This is the base frame of a 9 kg indoor robot; five are needed a year. Coordinates are in mm from the floor under its centre, with y rearward.

- Underside at z 15; cover rim at radius 165, z 64, behind y −18.
- Cover screws, z 70: (±29,−143), (±72,−127), (±128,66), (±85,115), (±33,141).
- Tower feet bear at (±81,88), z 60; the front one, at (0,−113), stands on the cover, whose middle rib rests on the battery well's front wall at (0,−99), z 70.
- Wheel modules enter from below, outboard of x ±99.5 (motors, 28 across in 35 mm sleeves, reach in to ±76 at y −60), y −81 to 45. Screws: (±106,−88), (±120.5,−88), (±106.5,50.5), (±123.5,50.5), (±140.5,50.5), (±158.5,−10), (±158.5,12).
- Casters, 42 across, swivel at (0,±128) in sockets 50 across, which stand on the floor plate up to z 47; screws (±29,±122). The front socket and, above it, the bumper's lead need a gap in the front wall.
- Battery 130x46x46, with its plug, enters from below at y −74; its plate's screws: (±73,−99), (±60,−43).
- Charging pads, M3: (±46,−113).
- Circuit board, z 42: (±73,−29), (±73,61), (0,−12), (−10,59).
- Bumper pins, 8 mm, at (±62,−130), (±92,−111), move 4 rearward; leaf springs at ±24°, z 35; switches behind the outer pins.
- Distance sensors: six forward at ±8°, ±24°, ±40°, z 53; two 45° down at ±16°; four straight down, z 43, at (±50,143) and ±51°, radius 158.5.

Nearly everything in the base screws to this piece, so it is one PETG print, solid and laid floor down. A 3 mm floor carries 2.5 mm ribs. Square 7 mm pillars with 2.5 mm pilot holes take the screws of the cover, circuit board, battery plate and wheel modules.

The battery well is open below. A sloped lip over each end of the pack holds it down from above while leaving the middle open. A bay behind the well takes its plug, so one plate closes both.

The front wall is six flats rather than an arc, each 16° wide and 4 mm thick, so that every forward sensor lies flat and looks square outward. Slots 8.5 mm wide and 12 mm long guide the 8 mm bumper pins and stop them after 4 mm. The switches' screws sit in slots that allow 0.8 mm each way, because a printed position alone would not set the click point.

Two 17 mm square pillars reach z 60 under the rear tower feet and take their load to the floor plate.

The model, in build123d:

```python
"""Chassis."""

import math
from build123d import *

UP = (Align.CENTER, Align.CENTER, Align.MIN)
DOWN = (Align.CENTER, Align.CENTER, Align.MAX)
CUT = Mode.SUBTRACT
LEFT, RIGHT = 1, -1
SIDES = (LEFT, RIGHT)


def polar(radius, degrees):
    return radius * math.cos(math.radians(degrees)), radius * math.sin(math.radians(degrees))


def pairs(*spots):
    """Each spot on the left, then its twin on the right."""
    return [(side * x, y) for x, y in spots for side in SIDES]


PILOT, CLEAR = 2.5, 3.3  # 2.9 thread-forming screw
SMALL_PILOT = 1.9
BOSS_D = 7
M3_CLEAR = 3.4
BASE_R = 170
BODY_R = 165  # behind the bumper
BODY_FROM = -18  # y at which the full body starts
WALL = 3
FLOOR_Z = 15  # underside of the chassis
FLOOR_TOP = FLOOR_Z + WALL
FLOOR_FRONT_R = 155
SHOULDER_Z = 64
COVER_TOP = 76
COVER_Z = COVER_TOP - WALL
COVER_RIB_Z = 70
RIB = 2.5
RIB_TOP = 30
COVER_SCREWS = pairs((29, -143), (72, -127), (128, 66), (85, 115), (33, 141))
BUMPER_TRAVEL = 4
CUSP_Y = -139
GUIDE_D = 8
GUIDES = pairs((62, -130), (92, -111))
FACET_R, FACET_T, FACET_STEP = 153, 4, 16  # the chassis' front wall, one flat for each wall sensor
FACETS = [FACET_STEP * (k - 2.5) for k in range(6)]
WALL_SENSOR_Z = 53
STEP_ANGLE, STEP_R, STEP_Z, STEP_TILT = 16, 154.3, 61.2, 45
LEAF_FACET, LEAF_Z = FACETS[4], 35
LEAF_HOLES = (6, 14)  # from the leaf spring's bend, which lies at the middle of its flat
PACK = (130, 46, 46)  # twelve sub-C cells
PACK_Y, PACK_PLAY = -74, 0.5
PLUG_BAY, PLUG_BAY_REAR = 64, -25  # behind the well and under the same plate, for the pack's plug
PACK_LEAD_X, PACK_NOTCH = 25, 14
SIDE_RIB_FROM = -37
BOTTOM_SCREWS = pairs((73, -99), (60, -43))
PADS = pairs((46, -113))
SENSOR = (9, 22, 1.6)  # infrared distance sensor module
SENSOR_EYE, SENSOR_PLUG, SENSOR_SCREW = (7, 13.6, 8), (4.5, 8, 6), 11
SENSOR_Y = (-7, SENSOR[1] - 7)
SENSOR_PLAY = 0.3
CLIFF_Z = 43  # the cliff sensors' lenses have the floor at 35 and switch at 50, which is a drop of 15
REAR_CLIFFS = pairs((50, 143))  # 22 behind the rear roller when backing, which at 0.2 m/s takes 14 to stop
CLIFF_SIGHT, CLIFF_POST = ((-6, 6), (-8, 11)), (13, 17)  # the floor's opening; the width of the seat's pillar and the y of its back
RIM_CLIFF_ANGLE, RIM_CLIFF_R = 51, 158.5  # 100 ahead of each tyre's outer edge
MAIN_AT = (0, 16, 42)
MAIN_HOLES = pairs((73, -45), (73, 45)) + [(0, -28), (-10, 43)]
SWITCH = (12.8, 6.5, 5.8)
SWITCH_PITCH = 6.5
LEVER_HINGE = (-5.4, 5.3)
SWITCH_PAD = 3
BUMP_REACH, BUMP_GAP = 10, 6.1  # from the hinge to the pin, and from the holes to the pin at its stop
BUMP_SWITCHES = pairs((GUIDES[2][0] - BUMP_REACH - LEVER_HINGE[0], GUIDES[2][1] + GUIDE_D / 2 + BUMPER_TRAVEL + BUMP_GAP))
BUMP_SCREWS = [(x + k * SWITCH_PITCH / 2, y) for x, y in BUMP_SWITCHES for k in (-1, 1)]
BUMP_SLOT, BUMP_SET = 1.8, 0.8  # for M1.6; the switch slides so far each way, and is clamped where it clicks 0.3 before the stop
BUMP_HEAD_Z, BUMP_HEAD_WAY = 18.8, (3.8, 5.4)  # each screw's head slides in a pocket of the floor
TRACK = 235
WHEEL_MID = -9  # the wheel's middle, outboard from ARM_X
ARM_X = TRACK / 2 - WHEEL_MID
MODULES = (0.5, 0.7, 0.8)
PINION_TEETH = 12
GEAR_TEETH = 48
SHAFTS = [sum(MODULES[:k]) * (PINION_TEETH + GEAR_TEETH) / 2 for k in range(4)]  # motor, two idlers, axle
ARM_L = SHAFTS[3]
CASE_H = 16.5
LID_T = 4
SLEEVE_D = 35
SIDE_PLAY = 0.4
HOUSING_Z = (-26.5, CASE_H + LID_T + SIDE_PLAY)
HOUSING_REAR = (98, 105)
TUBE_R = 20.5
MODULE_SCREWS = [(-28, -20.5), (-28, -6), (110.5, -20), (110.5, -3), (110.5, 14)]  # rearward from the motor's axis at y -60, and outboard from ARM_X
CHEEK_FOOT_SCREWS = [(50, 32), (72, 32)]
MODULE_BOSSES = [(side * (ARM_X + z), x - ARM_L) for side in SIDES for x, z in MODULE_SCREWS + CHEEK_FOOT_SCREWS]
CASTERS = (-128, 128)
WELL_R = 22.5
SOCKET_LUG, CASTER_GAP = (29, 6), 30
REAR_FEET = pairs((81, 88))
INSERT_BOSS_D, INSERT_BOSS_Z = 17, 60


def outline(plane, *points):
    with BuildSketch(plane) as shape:
        Polygon(*points, align=None)
    return shape.sketch


def rounds(d, z0, z1, spots=((0, 0),), mode=Mode.ADD):
    """Upright bosses, or holes, from z0 to z1."""
    with Locations(*[(x, y, z0) for x, y in spots]):
        Cylinder(d / 2, z1 - z0, align=UP, mode=mode)


def pillars(size, z0, z1, spots):
    with Locations(*[(x, y, z0) for x, y in spots]):
        Box(size, size, z1 - z0, align=UP)


def block(xs, ys, zs, mode=Mode.ADD):
    with Locations((sum(xs) / 2, sum(ys) / 2, sum(zs) / 2)):
        Box(*[abs(b - a) for a, b in (xs, ys, zs)], mode=mode)


def span(middle, size):
    return middle - size / 2, middle + size / 2


def facet(angle, z, radius=FACET_R):
    """A place on the front wall: z points out of the wall and y up."""
    return Rot(0, 0, angle) * Location((0, -radius, z), (90, 0, 0))


def step_place(side):
    """A step sensor lies across the wall, its screw away from the middle."""
    return facet(side * STEP_ANGLE, STEP_Z, STEP_R) * Rot(STEP_TILT, 0, 0) * Rot(0, 180, 0) * Rot(0, 0, side * 90)


def rim_place(side):
    """A cliff sensor between the chassis' rim and the bumper, its screw toward the front."""
    return Rot(0, 0, side * RIM_CLIFF_ANGLE) * Location((0, -RIM_CLIFF_R, CLIFF_Z), (0, 0, side * 90))


def rear_cliff_places():
    return [Location((x, y, CLIFF_Z), (0, 0, 180)) for x, y in REAR_CLIFFS]


CASTER_SCREWS = [spot for y in CASTERS for spot in pairs((SOCKET_LUG[0], y - math.copysign(SOCKET_LUG[1], y)))]

well = [size + 2 * PACK_PLAY for size in PACK]
with BuildPart() as chassis:
    # Floor and rear wall
    with BuildSketch(Plane.XY.offset(FLOOR_Z)):
        Circle(BODY_R)
        with Locations((0, BODY_FROM)):
            Rectangle(2 * BASE_R, BASE_R, align=(Align.CENTER, Align.MAX), mode=CUT)
    extrude(amount=SHOULDER_Z - FLOOR_Z)
    rounds(2 * (BODY_R - WALL), FLOOR_TOP, SHOULDER_Z, mode=CUT)
    rounds(2 * FLOOR_FRONT_R, FLOOR_Z, FLOOR_TOP)
    # Front wall
    corners = [-90 + FACET_STEP * (k - 3) for k in range(7)]
    outer, inner = ([polar(r / math.cos(math.radians(FACET_STEP / 2)), a) for a in corners] for r in (FACET_R, FACET_R - FACET_T))
    extrude(outline(Plane.XY.offset(FLOOR_TOP), *outer, *inner[::-1]), COVER_RIB_Z - FLOOR_TOP, dir=(0, 0, 1))
    block(span(0, CASTER_GAP), (-BASE_R, CUSP_Y), (FLOOR_TOP, COVER_Z), CUT)
    # Battery well, open below, with a lip over each end of the pack
    block(span(0, well[0] + 2 * RIB), span(PACK_Y, well[1] + 2 * RIB), (FLOOR_TOP, SHOULDER_Z))
    block(span(0, 12), (PACK_Y - well[1] / 2 - RIB, PACK_Y - well[1] / 2), (SHOULDER_Z, COVER_RIB_Z))
    pack_top = FLOOR_Z + PACK[2] + 0.25
    room = [(well[0] / 2, FLOOR_Z), (well[0] / 2, pack_top - PACK_PLAY), (well[0] / 2 - 3, pack_top + 3 - PACK_PLAY),
            (well[0] / 2 - 3, SHOULDER_Z + 1)]
    extrude(outline(Plane.XZ.offset(-PACK_Y), *room, *[(-x, z) for x, z in room[::-1]]), well[1] / 2, both=True, mode=CUT)
    # Bay for the pack's plug, open below, and a gabled notch for its lead in the well's wall
    wall = PACK_Y + well[1] / 2
    block(span(0, PLUG_BAY + 2 * RIB), (wall, PLUG_BAY_REAR + RIB), (FLOOR_TOP, RIB_TOP))
    block(span(0, PLUG_BAY), (wall + RIB, PLUG_BAY_REAR), (FLOOR_Z, RIB_TOP), CUT)
    left, right = span(PACK_LEAD_X, PACK_NOTCH)
    notch = [(left, FLOOR_Z), (right, FLOOR_Z), (right, RIB_TOP), (PACK_LEAD_X, RIB_TOP + PACK_NOTCH / 2), (left, RIB_TOP)]
    extrude(outline(Plane.XZ.offset(-wall), *notch), RIB, dir=(0, 1, 0), mode=CUT)
    # Ribs and pillars
    cross = COVER_SCREWS[4][1]
    block(span(0, 2 * COVER_SCREWS[4][0]), span(cross, RIB), (FLOOR_TOP, RIB_TOP))
    for side in SIDES:
        block(span(side * (ARM_X + HOUSING_Z[0] - 4), RIB), (SIDE_RIB_FROM, cross + 66), (FLOOR_TOP, RIB_TOP))
        block(span(side * 40, RIB), (PACK_Y + well[1] / 2, BODY_R - 8), (FLOOR_TOP, RIB_TOP))
    for x, y in COVER_SCREWS[4:]:
        with Locations(Rot(0, 0, math.degrees(math.atan2(y, x)))):
            block((math.hypot(x, y), BODY_R - 1), span(0, RIB), (FLOOR_TOP, SHOULDER_Z - 4))
    pillars(BOSS_D, FLOOR_TOP, COVER_RIB_Z, COVER_SCREWS)
    rounds(PILOT, COVER_RIB_Z - 12, COVER_RIB_Z, COVER_SCREWS, CUT)
    pillars(INSERT_BOSS_D, FLOOR_TOP, INSERT_BOSS_Z, REAR_FEET)
    board_screws = [(MAIN_AT[0] + x, MAIN_AT[1] + y) for x, y in MAIN_HOLES]
    pillars(BOSS_D, FLOOR_TOP, MAIN_AT[2], board_screws)
    rounds(PILOT, MAIN_AT[2] - 10, MAIN_AT[2], board_screws, CUT)
    # Bosses for what is screwed on from below
    pillars(BOSS_D, FLOOR_TOP, FLOOR_Z + 11, MODULE_BOSSES + BOTTOM_SCREWS)
    rounds(PILOT, FLOOR_Z, FLOOR_Z + 11, MODULE_BOSSES + BOTTOM_SCREWS, CUT)
    # Openings for wheel modules, casters and pads
    for side in SIDES:
        block((side * (ARM_X + HOUSING_Z[0] - 0.5), side * FLOOR_FRONT_R), (-ARM_L - TUBE_R - 1, HOUSING_REAR[1] - ARM_L + 0.5),
              (FLOOR_Z, FLOOR_TOP), CUT)
        block((side * 73, side * ARM_X), span(-ARM_L, SLEEVE_D + 2), (FLOOR_Z, FLOOR_TOP), CUT)
    rounds(2 * WELL_R, FLOOR_Z, FLOOR_TOP, [(0, y) for y in CASTERS], CUT)
    rounds(CLEAR, FLOOR_Z, FLOOR_TOP, CASTER_SCREWS, CUT)
    rounds(M3_CLEAR, FLOOR_Z, FLOOR_TOP, PADS, CUT)
    # Slots that guide and stop the bumper, and seats of its switches
    for x, y in GUIDES:
        block(span(x, GUIDE_D + 0.5), (y - GUIDE_D / 2, y + GUIDE_D / 2 + BUMPER_TRAVEL), (FLOOR_Z, FLOOR_TOP), CUT)
    for x, y in BUMP_SWITCHES:
        block(span(x, SWITCH[0] + 1), span(y, 9), (FLOOR_TOP, FLOOR_TOP + SWITCH_PAD))
    with BuildSketch(Plane.XY.offset(FLOOR_Z)):
        with Locations(*BUMP_SCREWS):
            SlotCenterToCenter(2 * BUMP_SET, BUMP_SLOT, rotation=90)
    extrude(amount=WALL + SWITCH_PAD, mode=CUT)
    for x, y in BUMP_SCREWS:
        block(span(x, BUMP_HEAD_WAY[0]), span(y, BUMP_HEAD_WAY[1]), (FLOOR_Z, BUMP_HEAD_Z), CUT)
    # Rear cliff sensors: a pillar with a grooved corbel for each, beside its opening in the floor
    lip, front, back, foot = SENSOR_EYE[1] / 2 + SENSOR_PLAY, CLIFF_SIGHT[1][1], CLIFF_POST[1], FLOOR_TOP - CLIFF_Z
    for place in rear_cliff_places():
        post = [(lip, SENSOR[2]), (lip, -4), (front, lip - front - 4), (front, foot), (back, foot), (back, SENSOR[2])]
        extrude(outline(Plane(place * Plane.YZ.location), *post), CLIFF_POST[0] / 2, both=True)
        with Locations(place):
            block(span(0, SENSOR[0] + SENSOR_PLAY), (0, back), (0, SENSOR[2]), CUT)
            block(*CLIFF_SIGHT, (foot - WALL, foot), CUT)
            rounds(SMALL_PILOT, -6, 0, [(0, SENSOR_SCREW)], CUT)
    half, behind = SENSOR[0] / 2, SENSOR[2] + SENSOR_PLUG[2]
    for side in SIDES:
        # Corbel at the wall's end for the cliff sensor ahead of the wheel
        root = half + FACET_T
        corbel = [(side * x, z) for x, z in ((-half, 0), (-half, -4), (half, -4 - SENSOR[0]), (half, foot), (root, foot), (root, 0))]
        extrude(outline(Plane(rim_place(side) * Location((0, SENSOR_Y[1], 0), (90, 0, 0))), *corbel),
                SENSOR_Y[1] - SENSOR_EYE[1] / 2 - SENSOR_PLAY, dir=rim_place(side).y_axis.direction * -1)
        with Locations(rim_place(side)):
            block(span(0, SENSOR[0] + SENSOR_PLAY), SENSOR_Y, (0, COVER_RIB_Z - CLIFF_Z), CUT)
            rounds(SMALL_PILOT, -6, 0, [(0, SENSOR_SCREW)], CUT)
        # Slanted seat of the step sensor, with a notch for its socket
        with Locations(step_place(side)):
            pocket = (SENSOR_Y[0] - SENSOR_PLAY, SENSOR_Y[1] + SENSOR_PLAY)
            block((-side * (half + 2), side * half), pocket, (-2.5, behind))
            block(span(0, SENSOR[0] + 2 * SENSOR_PLAY), pocket, (-SENSOR_EYE[2], SENSOR[2]), CUT)
            block((-side * (SENSOR_PLUG[0] / 2 + SENSOR_PLAY), side * SENSOR[0]), span(0, SENSOR_PLUG[1] + 2 * SENSOR_PLAY), (0, behind + 3), CUT)
            rounds(SMALL_PILOT, 0, behind + 3, [(0, SENSOR_SCREW)], CUT)
    # Holes and bosses in the front wall for sensors and leaf springs
    for angle in FACETS:
        with Locations(facet(angle, WALL_SENSOR_Z)):
            block(span(0, SENSOR_PLUG[0] + 1), span(0, SENSOR_PLUG[1] + 1), (-FACET_T, 0), CUT)
            with Locations((0, SENSOR_SCREW, -FACET_T)):
                Cone(2.5, 3.7, 1.2, align=DOWN)
            rounds(SMALL_PILOT, -FACET_T - 1.2, 0, [(0, SENSOR_SCREW)], CUT)
    for side in SIDES:
        with Locations(facet(side * LEAF_FACET, LEAF_Z)):
            with Locations((side * LEAF_HOLES[0], 0, -FACET_T)):  # the other screw goes on into a pillar
                Cone(3, 5.2, 2.2, align=DOWN)
            rounds(PILOT, -8, 0, [(side * x, 0) for x in LEAF_HOLES], CUT)

result = chassis.part
```
